Last intermediate gear of a cleaning disc's drive, in a flat gearbox. Heights are from this gear's underside.
- It is driven by a pinion of 14 teeth, module 0.8, profile shift +0.3, from 7.5 to 13.5 mm. Centre distance 22.8 mm. Below that pinion, on the same gear, is a wheel of Ø26.4, from 2.5 to 7.5 mm.
- It drives an output gear of 40 teeth, module 1, profile shift -0.3, from 0.5 to 7.5 mm. Centre distance 27 mm. Above its teeth that gear has a hub of Ø12.4.
- Ratios: 3.07 in, 2.86 out.
- It turns on a fixed steel pin, Ø3, between posts at -0.1 and 13.9 mm.
- Output torque: 1.2 N m in use, 1.75 N m when the disc stalls. Output speed 23 rpm.
- Greased for life. Quantity 100,000 a year.

The ratios fix 43 teeth in and 14 out. I put the wheel above the pinion in one acetal moulding, which needs no joint to carry the torque.

A stalled disc loads the pinion with 1.75 N m / 20 mm = 88 N. Over the 7 mm shared face that is about 45 MPa at the tooth root, and 31 MPa in use. A shift of +0.3 thickens the 14 small teeth; the wheel takes -0.3 to suit its mate. Tooth life still needs a test.

The wheel's face is 5 mm. It starts at 8 mm, so it passes 0.5 mm over the output gear's teeth and 3 mm beside its hub. It also passes 0.5 mm over the driving gear's wheel, which clears the teeth of my pinion by 1.3 mm.

Thick plastic would sink and pull the teeth out of shape. One ring pocket thins the wheel to a 1.8 mm web. Another, 7 mm deep, runs up inside the pinion and leaves about 1.8 mm under its teeth. Both pockets are drafted, and the mould parts between wheel and pinion.

CAD program (build123d, mm):

```python
"""Third gear. Its underside, from which the brief counts heights, is at z = 33."""

import math
from build123d import *

DRAFT = 1
SECOND = (0.8, 14, 43, 0.3)
LAST = (1, 14, 40, 0.3)
BACKLASH = 0.08  # taken off each tooth, in modules
LOW_Z, SPLIT_Z, HIGH_Z = 33, 41, 46.5  # the two levels of the gears
FACE = 5
WEB = 1.8
PIN_D = 3


def polar(r, angle, centre=(0, 0)):
    return centre[0] + r * math.cos(math.radians(angle)), centre[1] + r * math.sin(math.radians(angle))


def lean(height, draft=DRAFT):
    return abs(height) * math.tan(math.radians(draft))


def turned(*profile):
    """A closed profile of (r, z) points, revolved about z."""
    return Solid.revolve(Face(Wire.make_polygon([(r, 0, z) for r, z in profile])), 360, Axis.Z)


def post(r, tip, root, draft=0.8):
    """A boss or core pin of radius r at its tip."""
    return turned((0, tip), (r, tip), (r + lean(tip - root, draft), root), (0, root))


def gear_face(module, teeth, shift=0.0, helix=0.0):
    """Involute teeth of 20 degrees, the first on +x; square to the axis if they are helical."""
    pitch, pressure = module * teeth / 2 / math.cos(helix), math.atan(math.tan(math.radians(20)) / math.cos(helix))
    base, tip, root = pitch * math.cos(pressure), pitch + module * (1 + shift), pitch - module * (1.25 - shift)
    half = (math.pi / 2 + 2 * shift * math.tan(math.radians(20)) - BACKLASH) / teeth + math.tan(pressure) - pressure

    def flank(r):
        roll = math.acos(min(base / r, 1))
        return math.degrees(half - math.tan(roll) + roll)

    radii = [root + 0.25 * module + (tip - root - 0.25 * module) * t for t in (0, 0.15, 0.4, 0.7, 1)]
    edges = []
    for a in (360 * k / teeth for k in range(teeth)):
        rise, fall = ([polar(r, a + side * flank(r)) for r in radii] for side in (-1, 1))
        edges += [Edge.make_spline(rise), Edge.make_line(rise[-1], fall[-1]), Edge.make_spline(fall[::-1]),
                  Edge.make_three_point_arc(fall[0], polar(root, a + 180 / teeth), polar(radii[0], a + 360 / teeth - flank(radii[0])))]
    return Face(Wire(edges))


def groove(r0, r1, mouth, floor):
    """A drafted ring pocket that evens out a gear's walls."""
    d = lean(mouth - floor)
    return turned((r0, mouth), (r1, mouth), (r1 - d, floor), (r0 + d, floor))


def pin_bore(z0, z1):
    r = PIN_D / 2 + 0.07
    return turned((0, z0), (r + 0.3, z0), (r, z0 + 0.3), (r, z1 - 0.3), (r + 0.3, z1), (0, z1))


with BuildPart() as gear:
    extrude(Pos(0, 0, LOW_Z) * gear_face(LAST[0], LAST[1], LAST[3]), SPLIT_Z - LOW_Z, dir=(0, 0, 1))
    extrude(Pos(0, 0, SPLIT_Z) * gear_face(SECOND[0], SECOND[2], -SECOND[3]), FACE, dir=(0, 0, 1))
    add(groove(3, SECOND[0] * SECOND[2] / 2 - 3.4, HIGH_Z, SPLIT_Z + WEB), mode=Mode.SUBTRACT)
    add(post(2.9, HIGH_Z, SPLIT_Z + WEB))
    add(groove(2.8, 4.3, LOW_Z, SPLIT_Z - 1), mode=Mode.SUBTRACT)
    add(pin_bore(LOW_Z, HIGH_Z), mode=Mode.SUBTRACT)

result = gear.part
```
